- Front edge of a drone's elevator; it joins two skins and holds the hinges.
- Datum: hinge axis, with x aft and y along it from the control horn.
- Room along y: -783.6 to 592.4, less 1 mm of clearance at each end.
- Fixed tail ahead: a flat face at x -6, with 1 mm to be kept clear.
- Skins: 0.8 mm thick, flush with the nose, closing toward the trailing edge at 3.6° a side.
- Hinges at y -600, -220, 220 and 520. Each has a 5 mm eye, 4.4 mm wide, on the axis, and a 3 mm shank running aft from x 3.
- A fixed arm enters each eye from ahead: a 3 mm round shank as far as x -3, and 2.4 mm high from there to the eye. The elevator swings ±25° about it.
- Load: about 40 N of air load and 1 N m about the axis.
- Outdoors; 100 a year.

The section is the same along the whole length, so I use a spruce moulding, sawn to 1,374 mm and drilled. The grain runs lengthwise and keeps the elevator straight.

The front is a 5 mm radius about the hinge axis, so the gap ahead stays at 1 mm through the whole swing. Behind it, both flanks step in by 0.85 mm for skin and glue. These rebates are 8 mm long, enough to bond and locate the skins. The piece is 10 mm high at the front and about 7.3 mm at the back.

Each hinge needs three bores from the front. A 7.5 mm notch gives the fixed arm room to swing. A 6.5 mm seat takes the eye, and a 3.1 mm hole takes the shank. The notch leaves little wood above and below it, so the shank is glued in the last 4 mm of full section behind, and that bond needs a pull test. Paint seals the wood.

CAD program (build123d, mm):

```python
"""Elevator nose."""

import math
from build123d import *

SIDES = (-1, 1)  # left, right
BOND = 0.1  # epoxy line between a skin and what lies in it
PLAY = 0.1  # a side, round tubes, tabs and tongues
DRILL_POINT = 118
BOOM_Y = 710
WING_TE = (1263, -0.027)
ROOT_Y, JOINT_Y, TIP_Y, SEAM = 240, 820, 1803, 0.3
PANELS = {"inner": (ROOT_Y + SEAM, JOINT_Y), "outer": (JOINT_Y + SEAM, TIP_Y)}
JOINER_SPLIT = 532
JOINER_END = 1048
BOOM_RIB_T = 18
RIBS = {  # panel, inboard face, thickness
    "root": ("inner", PANELS["inner"][0], 6), "middle": ("inner", 385, 3), "inner": ("inner", JOINER_SPLIT - 6, 12),
    "boom": ("inner", BOOM_Y - BOOM_RIB_T / 2, BOOM_RIB_T), "joint": ("inner", JOINT_Y - 6, 6),
    "outer root": ("outer", PANELS["outer"][0], 6), "sleeve": ("outer", JOINER_END - 14, 9), "stop": ("outer", JOINER_END, 4),
    "servo": ("outer", 1300, 4), "outer": ("outer", 1550, 4)}
RUDDER_Z, RUDDER_HORN_Z, RUDDER_RAKE = (447, 731), 521, 2.5
STAB_HALF = 688
STAB_SERVO_Y = 150  # the rib beside the servo
FLAP_CHORD, FLAP_WALL, FLAP_EDGE, FLAP_NOSE = 66, 0.8, 0.85, {"wing": 8, "tail": 5}
FLAP_LAP = 8
PROFILES, REBATE = {"aileron": "wing", "elevator": "tail", "rudder": "tail"}, FLAP_WALL + BOND / 2
AILERON_Y = (1055, 1801)
HINGE_SHANK, HINGE_NOTCH, HINGE_NOTCH_END, HINGE_SEAT = 3, {"wing": 9.5, "tail": 7.5}, 1, (6.5, 3.1)  # the seat's diameter, and where it ends aft of the hinge axis
HINGES = {"aileron": (-140, 190, 500), "elevator": (-600, -220, 220, 520), "rudder": (-40, 170)}  # from the horn
ROD_SPAN = 100
BAY_Y = (-9, 53)
BAY_RIM = 1.3


def tan(degrees):
    return math.tan(math.radians(degrees))


def sin(degrees):
    return math.sin(math.radians(degrees))


def cos(degrees):
    return math.cos(math.radians(degrees))


def flank_angle(profile):
    return math.degrees(math.asin((FLAP_NOSE[profile] - FLAP_EDGE) / FLAP_CHORD))


AILERON_SWEEP = -math.degrees(math.atan(WING_TE[1]))
AILERON_HORN_Y = RIBS["servo"][1] - BAY_Y[1] - BAY_RIM - PLAY + ROD_SPAN * sin(AILERON_SWEEP)
ELEVATOR_HORN_Y = STAB_SERVO_Y - BAY_Y[1] - BAY_RIM - PLAY


def rudder_span():
    """Its ends, along the hinge line upward from the horn."""
    return [(z - RUDDER_HORN_Z) / cos(RUDDER_RAKE) for z in RUDDER_Z]


def flank(profile, along, depth=0):
    """(x, height) on a surface's upper flank: so far along it from the round nose, and so far under it."""
    r, slope = FLAP_NOSE[profile] - depth, flank_angle(profile)
    return r * sin(slope) + along * cos(slope), r * cos(slope) - along * sin(slope)


def flap_section(profile, upper, depth=0):
    """The round nose, so far under the outside, and behind it the upper corners and their mirror images."""
    corners = [flank(profile, 0, depth), *upper]
    corners += [(x, -h) for x, h in corners[::-1]]
    with BuildSketch() as section:
        with BuildLine():
            Polyline(*corners)
            ThreePointArc(corners[-1], (depth - FLAP_NOSE[profile], 0), corners[0])
        make_face()
    return section.sketch


def flap_span(kind, hand):
    """Ends and hinges of a surface along its hinge line, from the horn."""
    ends = {"aileron": [(y - AILERON_HORN_Y) / cos(AILERON_SWEEP) for y in (AILERON_Y[0] + 1, AILERON_Y[1] - 2)],
            "elevator": [side * (STAB_HALF - 1) - ELEVATOR_HORN_Y for side in SIDES], "rudder": rudder_span()}[kind]
    sign = -hand if kind == "rudder" else hand
    return sorted(sign * u for u in ends), [sign * u for u in HINGES[kind]]


def hinge_bores(profile):
    """Diameter and end of the notch that a hinge's tongue swings in, of its knuckle's seat, and of its shank's hole."""
    return (HINGE_NOTCH[profile], HINGE_NOTCH_END), HINGE_SEAT, (HINGE_SHANK + 0.1, FLAP_LAP + 2)


def hinge_seats(profile, hinges):
    bores = [turned((0, -20), (d / 2, -20), (d / 2, end), (0, end + d / 2 / tan(DRILL_POINT / 2))) for d, end in hinge_bores(profile)]
    return [lengthwise(0, y, 0) * bore for y in hinges for bore in bores]


def flap_nose_section(kind):
    return flap_section(PROFILES[kind], [flank(PROFILES[kind], along, REBATE) for along in (0, FLAP_LAP)])


def turned(*profile):
    """A solid of revolution about z, from its outline as (radius, z)."""
    with BuildPart() as part:
        with BuildSketch(Plane.XZ):
            Polygon(*profile, align=None)
        revolve(axis=Axis.Z)
    return part.part


def facing(origin, z, x=(1, 0, 0)):
    return Location(Plane(origin, x_dir=x, z_dir=z))


def lengthwise(x, y, z, way_x=1):
    """Turns a bore's axis from z to x."""
    return facing((x, y, z), (way_x, 0, 0), (0, 1, 0))


kind = "elevator"

(y0, y1), hinges = flap_span(kind, 1)
with BuildPart() as nose:
    extrude(Plane.XZ.offset(-y0) * flap_nose_section(kind), y1 - y0, dir=(0, 1, 0))
    add(hinge_seats(PROFILES[kind], hinges), mode=Mode.SUBTRACT)

result = nose.part
```
